- Carries a mower's camera, speaker, charging contacts and top. Sun and rain; 60,000 a year.
- Datum: ground under the drive axle, nose −y, z up; places mirror in x.
- Below: shell floor, z 181, clamped to the sealed cover under it by 3.9 mm screws at (96, −343), (104, −200), (104, −70), (72, 60). Plugs and a hump need x ±76, y −322 to 16 open.
- Around: shell well, about ±140 wide, y −387 to 89; a trim ring on its edge comes within 0.3 mm of the head.
- Above: crowned top frame, its rim's underside about z 255 at the nose, 250 at the tail, 241 at the flanks; its recessed floor's underside z 231, with seats at (50, −338), (47, 49).
- Front window 91 × 53 × 1.5, z 199 to 252; camera seats z 200 at (30, −356).
- Charging wings: seats z 235 at (108, −324), (108, −275); wall open y −366 to −250 above z 229.
- Speaker Ø28 at (−70, −366, 221).
- Stop button's Ø8 stem at (0, 30), down to z 183.
- Lifting load, through the shell that it clamps: 131 N.

Sunlight points to ASA, and so many seats in one piece point to injection moulding. The head is an open tray with 3 mm walls and floor. Its flanks lean out by 0.8° and its front by 12°, so it draws upward.

The top, the wings and the camera stand on tall pillars that rise from the floor. Each is cored from both ends, so it has no thick core to sink. If two of the eight screws take the whole lifting load, it is 66 N each.

The window lies in a recess 1.5 mm deep, on a ledge about 5 mm wide for the glue. Beside it are 72 sound holes of 1.5 mm on each side, in shallow grooves. These face the nose, across the draw, so one slide forms them and the window's seat. Two ribs cradle the speaker. A boss in the floor, up to z 196, guides the end of the button's stem.

The model, in build123d:

```python
"""Head."""

import functools
import math
from build123d import *

WALL = 3
RIB = 1.8
DRAFT, FINE_DRAFT = 1.2, 0.6  # walls; ribs, bosses and core pins
DECK_Z = 178  # top of the sealed cover
HEAD = [(104, -372, 17), (126.5, -305, 80), (122, 22, 50), (89, 82, 30)]
HEAD_FOOT_Z, HEAD_LEAN = 200, 0.22
HEAD_FLOOR_Z = DECK_Z + WALL
CROWN = [(-400, 254, 900), (-385, 263, 420), (-300, 262, 480), (-130, 259, 520), (100, 252.5, 1000)]
HEAD_SCREWS = [(96, -343), (104, -200), (104, -70), (72, 60)]
HEAD_PORT = (76, -322, 16)  # half width, front and back of the opening in the head's floor
FRAME_SCREWS = [(50, -338), (47, 49)]
RECESS_Z = 234
WINDOW_HALF, WINDOW_Z, WINDOW_THICK = 45.5, (199, 252), 1.5
VENT_X, VENT_Z, VENT_PITCH, VENT_ROWS, VENT_D = 56, 238.5, 5.5, 6, 1.5
VENT_FIRST, VENT_STEP, VENT_GROWTH = 11, 2.8, 1.3  # holes in the top row, their pitch, and how much longer each row is
WING_Z, WING_NOTCH = 235.7, ((-366, 250), (-360, 229), (-251.5, 229), (-250, 250))
WING_SCREWS, STRIP_THICK = [(108, -324), (108, -275)], 1.5
STOP_AT = (0, 30)
STEM_D = 8
STEM_GUIDE_Z = 196
SPEAKER_AT, SPEAKER_D = (-70, -366, 221), 28


def slope(height, angle=DRAFT):
    """How far a drafted wall leans over that height."""
    return abs(height) * math.tan(math.radians(angle))


def pairs(places):
    """Each place and its mirror image across the centre line."""
    return [(side * p[0], *p[1:]) for p in places for side in ((1, -1) if p[0] else (1,))]


def both(half):
    """A whole outline from its left half, which runs from nose to tail."""
    return [*half, *[(-p[0], *p[1:]) for p in reversed(half) if p[0]]]


def middle(size, radius=0):
    """An oblong about the centre line, from its half width, front and back."""
    return oblong(-size[0], size[0], size[1], size[2], radius)


def oblong(x0, x1, y0, y1, radius=0):
    return [(x0, y0, radius), (x1, y0, radius), (x1, y1, radius), (x0, y1, radius)]


def outline(corners, z, grow=0):
    """A closed wire through anticlockwise corners (x, y, radius), with its sides moved out by grow: one size, or one for each side."""
    count, edges, runs = len(corners), [], []
    grow = list(grow) if isinstance(grow, (list, tuple)) else [grow] * count
    ways = [(Vector(*corners[(k + 1) % count][:2]) - Vector(*corners[k][:2])).normalized() for k in range(count)]
    for k, (x, y, radius) in enumerate(corners):
        a, b = ways[k - 1], ways[k]
        sine = a.cross(b).Z
        corner = Vector(x, y, z) + (a * grow[k] - b * grow[k - 1]) / sine
        if not radius:
            runs.append((corner, None, corner))
            continue
        radius, half = max(radius + math.copysign(1, sine) * min(grow[k], grow[k - 1], key=abs), 0.3), math.acos(a.dot(b)) / 2
        leg = radius * math.tan(half)
        runs.append((corner - a * leg, corner + (b - a).normalized() * radius * (1 / math.cos(half) - 1), corner + b * leg))
    for (start, crest, end), following in zip(runs, runs[1:] + runs[:1]):
        if crest is not None:
            edges.append(Edge.make_three_point_arc(start, crest, end))
        edges.append(Edge.make_line(end, following[0]))
    return Wire(edges)


def sewn(faces):
    solid = Solid(Shell(faces))
    return solid if solid.volume > 0 else Solid(solid.wrapped.Reversed())


def ruled(wires):
    """A straight-sided loft, in which each flat side is a true plane."""
    faces = []
    for face in Solid.make_loft(wires, ruled=True).faces():
        if face.geom_type == GeomType.BSPLINE:
            a, b, c, d = (face.position_at(u, v) for u, v in ((0, 0), (1, 0), (1, 1), (0, 1)))
            normal = (c - a).cross(d - b).normalized()
            if max(abs((p - a).dot(normal)) for p in (b, face.position_at(0.5, 0), face.position_at(0.5, 1), face.position_at(0, 0.5))) < 1e-7:
                face = Face(Wire.make_polygon([a, b, c, d]))
        faces.append(face)
    return sewn(faces)


def block(corners, *levels):
    """A solid through an outline at several levels (z, grow)."""
    return ruled([outline(corners, z, grow) for z, grow in levels])


def prism(corners, root, tip, grow=0, angle=DRAFT):
    """An outline raised from root to tip, narrowing by the draft."""
    if not angle:
        return Solid.extrude(Face(outline(corners, min(root, tip), grow)), (0, 0, abs(tip - root)))
    return block(corners, (root, grow), (tip, grow - slope(tip - root, angle)))


def turned(profile, at=(0, 0)):
    """A profile of (radius, z) revolved about an upright axis."""
    return Solid.revolve(Face(Wire.make_polygon([(r, 0, z) for r, z in profile])), 360, Axis.Z).moved(Pos(*at[:2]))


def post(at, root, tip, d, angle=FINE_DRAFT):
    """A boss or a core pin: d across at its tip, widening toward its root."""
    return turned([(0, root), (d / 2 + slope(tip - root, angle), root), (d / 2, tip), (0, tip)], at)


def bore(at, z0, z1, d):
    return post(at, z0, z1, d, 0)


def pilot(at, mouth, depth, d):
    """The cored hole for a thread-forming screw, with a lead-in; depth is negative downward."""
    way = math.copysign(1, depth)
    return turned([(0, mouth - way), (d / 2 + 0.5, mouth - way), (d / 2 + 0.5, mouth), (d / 2, mouth + way * 0.6), (d / 2 - slope(depth, FINE_DRAFT), mouth + depth), (0, mouth + depth)], at)


def rib(a, b, root, tip, thick=RIB):
    """A drafted rib from a to b in plan; tip is one height, or one for each end."""
    tips, ends = tip if isinstance(tip, tuple) else (tip, tip), []
    along = (Vector(*b[:2]) - Vector(*a[:2])).normalized()
    across = Vector(-along.Y, along.X)
    for p, z, way in zip((a, b), tips, (1, -1)):
        foot, lean = Vector(p[0], p[1], root), slope(z - root, FINE_DRAFT)
        top = Vector(p[0], p[1], z) + along * way * lean
        ends.append(Wire.make_polygon([foot - across * thick / 2, foot + across * thick / 2, top + across * (thick / 2 - lean), top - across * (thick / 2 - lean)]))
    return ruled(ends)


def pillar(at, root, tip, screw, depth=11):
    """A tall boss and its two cores: a pilot hole in the tip, and a pin from behind the root that stops short of it."""
    way = math.copysign(1, root - tip)
    return post(at, root - way * 0.5, tip, 2 * screw + 0.4), [pilot(at, tip, way * depth, 0.8 * screw), post(at, root + way, tip + way * (depth + 2), screw + 0.3)]


def across(corners, x0, x1):
    """An outline of (y, z, radius) drawn out along x."""
    return prism(corners, x0, x1, angle=0).moved(Plane.YZ.location)


def toward_nose(shape):
    """A feature drawn upright, as (x, z, -y), laid down to point at the nose."""
    return shape.moved(Plane.XZ.location)


def slab(x0, x1, y0, y1, z0, z1):
    return Solid.make_box(x1 - x0, y1 - y0, z1 - z0, Plane((x0, y0, z0)))


def mirrored(shapes):
    """The features of the left side and their twins on the right."""
    return [twin for shape in shapes for twin in (shape, shape.mirror(Plane.YZ))]


def head_body(z0, z1, grow=0):
    sides = len(both(HEAD))
    return block(both(HEAD), *[(z, [grow + (z - HEAD_FOOT_Z) * slope(1, 0.8)] * (sides - 1) + [grow * math.hypot(1, HEAD_LEAN) + (z - HEAD_FOOT_Z) * HEAD_LEAN]) for z in (z0, z1)])


def face_y(z, depth=0):
    """The head's leaning front at that height, or a plane so far behind it."""
    return HEAD[0][1] - (z - HEAD_FOOT_Z) * HEAD_LEAN + depth * math.hypot(1, HEAD_LEAN)


def face_layer(outer, inner):
    return across([(face_y(190, outer), 190, 0), (face_y(190, inner), 190, 0), (face_y(270, inner), 270, 0), (face_y(270, outer), 270, 0)], -120, 120)


@functools.cache
def crown_face():
    reach = 145
    return Face.make_bezier_surface([[(k * reach, y, z + (-1 if k else 1) * reach**2 / (2 * radius)) for k in (-1, 0, 1)] for y, z, radius in CROWN])


def under_crown(drop):
    return Solid.extrude(crown_face().moved(Pos(0, 0, -drop)), (0, 0, -120))


def wing_notch(grow):
    return prism([(y, z, 3 if z < WING_Z else 0) for y, z in WING_NOTCH], 100, 150, grow, 0).moved(Plane.YZ.location)


def window_outline():
    return oblong(-WINDOW_HALF, WINDOW_HALF, *WINDOW_Z, 1)


CAMERA_SCREWS, CAMERA_FOOT_Z = [(30, -356)], 200


@functools.cache
def make_head():
    floor, grooves, vents = HEAD_FLOOR_Z + WALL, [], []
    for row in range(VENT_ROWS):
        z, long, count = VENT_Z - row * VENT_PITCH, (VENT_FIRST - 1) * VENT_STEP + row * VENT_GROWTH, VENT_FIRST + row // 2
        grooves.append(toward_nose(prism(oblong(VENT_X - 1.4, VENT_X + long + 1.4, z - 1.4, z + 1.4, 1.3), 365, 390, angle=0)) & face_layer(-1, 0.6))
        vents += [toward_nose(bore((VENT_X + long * k / (count - 1), z), -face_y(z, WALL + 1), -face_y(z, -1), VENT_D)) for k in range(count)]
    pillars = [*[pillar(at, HEAD_FLOOR_Z, RECESS_Z - WALL, 3.9) for at in pairs(FRAME_SCREWS)], *[pillar(at, HEAD_FLOOR_Z, WING_Z - STRIP_THICK / 2, 2.9) for at in pairs(WING_SCREWS)],
               *[pillar(at, HEAD_FLOOR_Z, CAMERA_FOOT_Z, 2.9, 9) for at in pairs(CAMERA_SCREWS)]]
    x, y, z = SPEAKER_AT
    cradle = [rib((x + side * 9, y - 2.5), (x + side * 9, y + 8), floor - 1, z - 7, 2.4) for side in (-1, 1)]
    with BuildPart() as head:
        add(head_body(HEAD_FLOOR_Z, 270) & under_crown(WALL))
        add([head_body(floor, 275, -WALL), *mirrored([wing_notch(0)])], mode=Mode.SUBTRACT)
        add([post(STOP_AT, floor - 1, STEM_GUIDE_Z, STEM_D + 5.4)] + [body for body, _ in pillars] + [piece - slab(x - 20, x + 20, y - 0.05, y + 5.05, z - math.sqrt((SPEAKER_D / 2) ** 2 - 7.9**2) - 0.02, z) for piece in cradle])
        add([prism(middle(HEAD_PORT, 16), HEAD_FLOOR_Z - 1, floor + 1, angle=0), *[core for _, cores in pillars for core in cores], pilot(STOP_AT, STEM_GUIDE_Z, HEAD_FLOOR_Z - 1 - STEM_GUIDE_Z, STEM_D + 0.65),
             *[bore(at, HEAD_FLOOR_Z - 1, floor + 1, 4.4) for at in pairs(HEAD_SCREWS)], *mirrored(grooves),
             toward_nose(prism(window_outline(), 360, 400, 0.2, 0)) & face_layer(-1, WINDOW_THICK)], mode=Mode.SUBTRACT)
        add([*mirrored(vents), toward_nose(prism(window_outline(), 360, 400, -5, 0)) & face_layer(-1, WALL + 1)], mode=Mode.SUBTRACT)
    return head.part


result = make_head()
```
